Floor of a round indoor robot's body, 60 a year. Datum: floor under the body's middle; y rearward, z up. Top face z 112.

- Axle trough: walls 56 apart inside, about y -153, to x ±204; close its top. Its lugs, at z 109: M4, (±55, -112). Motor blocks below: M3, flush heads, (±156, -164).
- M4 threads: posts (±93, ±91), (0, -112); battery tray (±89, -54), (±89, -29); terminal cover (-100, 23), (12, 23); spring seats (±32, 118).
- Circuit boards, M3: x ±50, y -95, -13, 1, 83.
- M6 studs: (±116, -44). Fuse, M3: (-28, 19).
- Castor, M8: (±30.75, 96.25), (±30.75, 147.75); 110 N.
- Cable bushes, 20 mm: (0, -137), (-76, 30).
- Body wall, radius 178.8 to 179.8: six 5 degree tabs, every 45 degrees from 67.5 off the front.
- Glides, 44 across, slide 9 mm round the corner posts.

Nearly everything in the robot is located from this plate, so nearly all the holes are laser-cut in one sheet, where they keep their places. Only the two countersunk holes and the fuse's M3 thread are made afterwards, in a jig.

The outline is a disc of 183 mm radius, just outside the body wall, with six notches for the wall's tabs. Two wings reach out to x ±204 and close the axle trough, which saves separate covers. They are 54.4 mm wide, so 0.8 mm stays free at each trough wall.

The sheet is 5052 aluminium, 3 mm thick. That holds the 1.7 mm deep countersinks over the motor blocks and gives the fuse's M3 thread six turns. The other M3 and M4 points are plain 4.2 and 5.4 mm holes for pressed-in standoffs and nuts.

White powder coating finishes the visible wings.

CAD program (CadQuery, mm):

```python
"""Base plate. A disc whose two wings are the axle housing's top covers."""

import math
import cadquery as cq

AXLE_Y = -153
BASE_T = 3
BASE_TOP = 112
BODY_R = 183
RING_T = 3
HOUSING_W = 60
HOUSING_T = 2
HOUSING_X = 204
HOUSING_GAP = 0.8
MOTOR_SCREW_X = 156
COVER_SCREW_Y = -164
HOUSING_LUG_X = 55
HOUSING_LUG_Y = -112
CORNERS = [(-93, -91), (93, -91), (-93, 91), (93, 91)]
COLUMNS = [*CORNERS, (0, -112)]
WALL_R = BODY_R - RING_T - 0.2
WALL_T = 1
WALL_TAB = 5
WALL_TABS = [22.5 + 45 * k for k in range(8)]
TRAY_SCREW_X = 89
TRAY_SCREWS_Y = (-54, -29)
CASTOR_Y, CASTOR_BOLT = 122, 8
FUSE_AT = (-28, 32)
FUSE_EAR = 13
SHROUD_AT = (-44, 23)
SHROUD_SIZE = (96, 42, 67)
SHROUD_EAR = 8
GROMMET_HOLE, BASE_GROMMETS = 20, [(0, -137), (-76, 30)]
ROLLER_BORE = 6
BASE_ROLLERS = [(-116, -44), (116, -44)]
CAGE_Y = 118  # of the three pairs of spring seats, only the one at CAGE_Y stands on this plate
PEG_X = 32
BOARD_L = 110
BOARD_W = 92
BOARD_INSET = 5
MOTOR_BOARD_Y = -54
POWER_BOARD_Y = 42


def around(radius, angle):
    """A point at that many degrees from the front, toward +x."""
    return (radius * math.sin(math.radians(angle)), -radius * math.cos(math.radians(angle)))


def both(*points):
    """Each point, and its mirror image on the left."""
    return [(side * p[0], *p[1:]) for p in points for side in (-1, 1)]


def sector(inner, outer, angle, across):
    """A piece of a ring, so many degrees across, about that angle from the front."""
    start, end = angle - across / 2, angle + across / 2
    return (
        cq.Workplane("XY", origin=(0, 0, BASE_TOP))
        .moveTo(*around(inner, start))
        .threePointArc(around(inner, angle), around(inner, end))
        .lineTo(*around(outer, end))
        .threePointArc(around(outer, angle), around(outer, start))
        .close()
        .extrude(-BASE_T)
    )


CLINCH_HOLE = {3: 4.2, 4: 5.4}
CLEAR = {3: 3.4, 4: 4.5, 8: 9}
COVER_SINK = 6.8
HOUSING_SCREWS = both((HOUSING_LUG_X, HOUSING_LUG_Y))
TRAY_SCREWS = both(*[(TRAY_SCREW_X, y) for y in TRAY_SCREWS_Y])
BOARD_HOLES = both(*[(BOARD_L / 2 - BOARD_INSET, side * (BOARD_W / 2 - BOARD_INSET)) for side in (-1, 1)])
BOARD_POSTS = [(x, y + middle) for middle in (MOTOR_BOARD_Y, POWER_BOARD_Y) for x, y in BOARD_HOLES]
SHROUD_SCREWS = [(SHROUD_AT[0] + side * (SHROUD_SIZE[0] / 2 + SHROUD_EAR), SHROUD_AT[1]) for side in (-1, 1)]
QUARTERS = [(x, y) for x in (-1, 1) for y in (-1, 1)]
BASE_SEAT_HOLES = both((PEG_X, CAGE_Y))
SWIVEL_CASTOR_PLATE_HX = 61.5  # bolt holes apart, along the plate's length
SWIVEL_CASTOR_PLATE_HY = 51.5  # bolt holes apart, along its width
COVER_SCREWS = both((MOTOR_SCREW_X, COVER_SCREW_Y))
FUSE_SCREW = (FUSE_AT[0], FUSE_AT[1] - FUSE_EAR)
CASTOR_SCREWS = [(x * SWIVEL_CASTOR_PLATE_HX / 2, CASTOR_Y + y * SWIVEL_CASTOR_PLATE_HY / 2) for x, y in QUARTERS]


def wall_notches(angles, play=0.3):
    """Notches in a plate's rim that take the chassis wall's tabs."""
    return [sector(WALL_R - WALL_T - play, BODY_R + 1, angle, WALL_TAB + 0.3) for angle in angles]


wing = HOUSING_W - 2 * HOUSING_T - 2 * HOUSING_GAP
wings = (
    cq.Workplane("XY", origin=(0, AXLE_Y, BASE_TOP))
    .rect(2 * HOUSING_X, wing)
    .extrude(-BASE_T)
    .edges("|Z")
    .fillet(1)
)
front = (
    cq.Workplane("XY", origin=(0, AXLE_Y - wing / 2 - 5, BASE_TOP))
    .rect(BODY_R, 10)
    .extrude(-BASE_T)
)

plate = (
    cq.Workplane("XY", origin=(0, 0, BASE_TOP))
    .circle(BODY_R)
    .extrude(-BASE_T)
    .union(wings)
    .cut(front)
)
for notch in wall_notches(WALL_TABS[1:-1]):
    plate = plate.cut(notch)

result = (
    plate
    .pushPoints(COLUMNS + HOUSING_SCREWS + TRAY_SCREWS + SHROUD_SCREWS + BASE_SEAT_HOLES)
    .hole(CLINCH_HOLE[4])
    .pushPoints(BOARD_POSTS)
    .hole(CLINCH_HOLE[3])
    .pushPoints(BASE_ROLLERS)
    .hole(ROLLER_BORE)
    .pushPoints(CASTOR_SCREWS)
    .hole(CLEAR[CASTOR_BOLT])
    .pushPoints(BASE_GROMMETS)
    .hole(GROMMET_HOLE)
    .pushPoints([FUSE_SCREW])
    .hole(3)  # M3
    .pushPoints(COVER_SCREWS)
    .cskHole(CLEAR[3], COVER_SINK, 90)
)
```
